Design the rear port of a gate valve, 300 a year. Take the port face as datum.

- Outward it is a standard CF160 port: outside 203 mm, bore 150 mm, gasket recess 171.4 mm, knife edge 166.1 mm in diameter and 0.65 mm below the face, 20 M8 threads on 181 mm.
- The valve's 4 mm rear panel has its outer face 16 mm behind the datum and a round hole of 172.3 mm.
- Inside the valve a flat 172 mm plate presses on this part, in a plane 20.5 mm behind the datum, with up to 3.6 kN. That plane must be true to the seat opposite.

The joint to the panel must be vacuum tight, without gas pockets. Expect 1e-8 mbar and bakes at 150 °C. Users leak-test the gasket with helium.

Port and support face belong on one piece, because the 3.6 kN then passes through solid metal and both faces can be finished after welding. It is turned from a 304 ring.

A 16 mm flange rests on the panel, and a 172 mm spigot runs through the hole to the support plane at 20.5 mm. The spigot's end is a ring from 150 to 172 mm, which takes the load at about 0.65 MPa. It can be welded from the vacuum side, so no crevice faces the vacuum.

The M8 threads go right through the flange. Their inner edge lies at a radius of 86.5 mm, 0.5 mm outside the spigot, so they end on the panel's air side and can't leak.

Two grooves, 4 mm wide and 1 mm deep, lead from the gasket recess to the rim for helium. They stop 1.45 mm short of the knife edge.

The model, in FreeCAD:

```python
"""Rear flange."""

import math
import FreeCAD as App
import Part
from FreeCAD import Vector

BODY_T = 48
CF_D, CF_T, CF_CIRCLE, CF_HOLES, CF_BOLT, BORE = 203, 16, 181, 20, 8, 150
FACE_TO_FACE = BODY_T + 2 * CF_T
CF_RECESS, CF_FLOOR = 171.4, 1.2
CF_KNIFE, KNIFE_DEPTH, KNIFE_ANGLE = 166.1, 0.65, 20
LEAK_W, LEAK_DEPTH, LEAK_FROM = 4, 1, 86.5
SEAT_D = 172
SUPPORT_Y = 19.5


def polar(r, angle):
    return Vector(r * math.cos(math.radians(angle)), r * math.sin(math.radians(angle)), 0)


def ring_of(d, count):
    """Evenly spaced places that straddle the centre lines."""
    return [polar(d / 2, 360 * (i + 0.5) / count) for i in range(count)]


def disc(d, z0, z1):
    """A round boss or bore between two levels."""
    return Part.makeCylinder(d / 2, z1 - z0, Vector(0, 0, z0))


def rim(part, d, *levels):
    """The round edges of one diameter at the given levels."""
    return [e for e in part.Edges if isinstance(e.Curve, Part.Circle)
            and abs(e.Curve.Radius - d / 2) < 1e-3
            and any(abs(e.Curve.Center.z - z) < 1e-3 for z in levels)]


def knife_recess():
    """Half section of the CF160 gasket recess, below the face."""
    tip, wall = CF_KNIFE / 2, CF_RECESS / 2
    return [(BORE / 2, 0), (BORE / 2, -CF_FLOOR), (tip - 0.2, -CF_FLOOR), (tip, -KNIFE_DEPTH),
            (wall, -KNIFE_DEPTH - (wall - tip) * math.tan(math.radians(KNIFE_ANGLE))), (wall, 0)]


length = FACE_TO_FACE / 2 - SUPPORT_Y

flange = disc(CF_D, -CF_T, 0)
flange = flange.makeChamfer(0.5, rim(flange, CF_D, 0))
flange = flange.fuse(disc(SEAT_D, -length, -CF_T)).removeSplitter()
flange = flange.cut(disc(BORE, -length, 0))

points = [Vector(x, 0, z) for x, z in knife_recess()]
section = Part.Face(Part.makePolygon(points + points[:1]))
flange = flange.cut(section.revolve(Vector(0, 0, 0), Vector(0, 0, 1), 360))

# leak-test grooves, clear of the knife edge
groove = Part.makeBox(CF_D - 2 * LEAK_FROM, LEAK_W, LEAK_DEPTH,
                      Vector(LEAK_FROM, -LEAK_W / 2, -LEAK_DEPTH))
groove = groove.fuse(Part.makeCylinder(LEAK_W / 2, LEAK_DEPTH, Vector(LEAK_FROM, 0, -LEAK_DEPTH)))
groove = groove.removeSplitter()
for angle in (0, 180):
    flange = flange.cut(groove.rotated(Vector(0, 0, 0), Vector(0, 0, 1), angle))

bolt_hole = disc(CF_BOLT, -length, 0)
flange = flange.cut([bolt_hole.translated(place) for place in ring_of(CF_CIRCLE, CF_HOLES)])

result = flange.removeSplitter()
Part.show(result)
```
